Six flexible blades, 263 mm long at the foot, need a common core to form the main brush of a robot vacuum, which turns at about 1,300 rpm among dust and hair. Measured from the brush's axis, each blade is 1.5 mm thick with a foot 2.8 wide between radii 6.3 and 8.2, and is slid in from one end; an end piece at each end carries the brush and enters the core by a hexagonal plug, 7.94 across flats and 12 long. The drive gives 0.08 N m, and 0.3 N m in a jam, which at the 23.5 mm blade tips is 13 N across the middle; the tips clear their chamber by 1 mm, fixed ribs pass at radius 16.9, and 200,000 cores are needed a year.

The section is the same from end to end, so the core is an ABS extrusion cut to 263 mm. A moulding would need a core pin of that length and six more for the slots.

Six T-slots hold the blades. Each has a 1.6 mm neck and a 2.9 mm pocket, so the foot slides in with 0.05 mm at each side and cannot pull out. The lips over the foot are 2.2 mm thick.

A hexagonal bore, 8 across flats, takes the end plugs and carries torque by shape as well as by glue. Its corners point at the slots and leave 1.6 mm of wall there.

The outside is 21 mm, well inside the fixed ribs. The section has about 7,000 mm⁴, so 13 N at mid-length bends it roughly 13 × 263³ / (48 × 2,200 × 7,000) = 0.3 mm. The blade tips stay clear of the chamber. A shallow groove runs between the slots.

The part in build123d (millimetres):

```python
"""Brush core."""

import math
from build123d import *

PIVOT = (-57, 24)
CORE_D = 21
BLADES = 6
BLADE_T = 1.5
CORE_X0 = -114.5
CORE_X1 = 148.5
CORE_BORE, BEAD = 8, (6.3, 8.2, 1.4)  # across flats; the blade's foot: from, to, half thickness


def polar(r, angle, about=(0, 0)):
    return about[0] + r * math.cos(math.radians(angle)), about[1] + r * math.sin(math.radians(angle))


def bearing(a, b):
    """The direction from a to b, in degrees."""
    return math.degrees(math.atan2(b[1] - a[1], b[0] - a[0]))


def swung(point, angle, about=PIVOT):
    return polar(math.dist(point, about), bearing(about, point) + angle, about)


def closed(runs):
    """A face from points and three-point arcs, joined by straight lines."""
    edges = []
    for run, following in zip(runs, runs[1:] + runs[:1]):
        if len(run) == 3:
            edges.append(Edge.make_three_point_arc(*run))
        if math.dist(run[-1], following[0]) > 1e-6:
            edges.append(Edge.make_line(run[-1], following[0]))
    face = Face(Wire(edges))
    return face if face.normal_at().Z > 0 else -face


def outline(*corners):
    """A face through the corners (x, y); (x, y, r) is rounded."""
    runs = []
    for before, corner, after in zip(corners[-1:] + corners[:-1], corners, corners[1:] + corners[:1]):
        at, r = Vector(corner[:2]), corner[2] if len(corner) > 2 else 0
        a, b = (Vector(before[:2]) - at).normalized(), (Vector(after[:2]) - at).normalized()
        half = math.radians(a.get_angle(b)) / 2
        points = [at + a * (r / math.tan(half)), at + (a + b).normalized() * (r / math.sin(half) - r), at + b * (r / math.tan(half))] if r else [at]
        runs.append([(p.X, p.Y) for p in points])
    return closed(runs)


def hexagon(across):
    return outline(*[polar(across / math.sqrt(3), 60 * k) for k in range(6)])


def core_section():
    """An extruded bar with a T-slot for each blade, a groove between them and a hexagon bore."""
    r, runs = CORE_D / 2, []
    neck = BLADE_T / 2 + 0.05
    for k in range(BLADES):
        at = 360 * k / BLADES
        turn = lambda u, v: swung((u, v), at, (0, 0))
        slot = [(BEAD[1] + 0.05, neck), (BEAD[1] + 0.05, BEAD[2] + 0.05), (BEAD[0] - 0.05, BEAD[2] + 0.05)]
        edge = math.degrees(math.asin(neck / r))
        runs += [[turn(u, -v)] for u, v in slot] + [[turn(u, v)] for u, v in slot[::-1]]
        runs += [[polar(r, at + a) for a in (edge, 14, 25)], [polar(r - 1.2, at + 30)], [polar(r, at + 60 - a) for a in (25, 14, edge)]]
    return closed(runs) - hexagon(CORE_BORE)


with BuildPart() as core:
    with BuildSketch(Plane.XY.offset(CORE_X0)):
        add(core_section())
    extrude(amount=CORE_X1 - CORE_X0)

result = core.part
```
